A beer tap shuts with one soft disc, carried on a metal cup that moves 4.1 mm along the bore and is pressed forward by at least 7 N of spring plus the beer, at up to 6 bar. Taking the front of the cup's 14 mm backing plate as datum, the cup's 5.6 mm nose reaches 3 mm forward; the housing's conical seat is 11 mm wide at 3 mm forward and opens at 45 degrees toward the rear, to 18 mm at 0.5 mm behind the datum; and a flat 7 mm metal collar comes to rest at 3 mm forward, where it must seal against the disc's front. The disc meets beer and alkaline cleaner, stays on the nose without glue, and is needed 20,000 times a year.

EPDM suits both beer and alkaline cleaner, and a ring this simple is compression moulded, with the parting kept away from the sealing band.

The disc does two jobs. Its front edge, rounded to 2.5 mm, meets the 45° seat on a circle of 12.1 mm and interferes by about 0.3 mm. A round edge finds the cone even if the cup sits slightly askew. At 6 bar the beer adds 0.6 × 115 = 69 N to that contact.

The flat front is the second seal. With a thickness of 3.4 mm it stands 0.4 mm proud of the collar's resting place, so the collar presses into it by that much.

The bore is 5.3 mm and stretches about 6% onto the 5.6 mm nose, which holds and seals it there. The outside matches the 14 mm backing plate, so the rubber is supported over its whole back.

The model, in FreeCAD:

```python
"""Seat seal. z runs rearward from its flat front; its back, at z = SEAL_L, lies on the front of the cup's backing plate."""

import FreeCAD as App
import Part
from FreeCAD import Vector

SEAL_D = 14
SEAL_L = 3.4
SEAL_R = 2.5
SEAL_BORE = 5.3


seal = Part.makeCylinder(SEAL_D / 2, SEAL_L)
front_edges = [e for e in seal.Edges if e.CenterOfMass.z < SEAL_L / 4]
seal = seal.makeFillet(SEAL_R, front_edges)
seal = seal.cut(Part.makeCylinder(SEAL_BORE / 2, SEAL_L + 2, Vector(0, 0, -1)))

result = seal
Part.show(result)
```
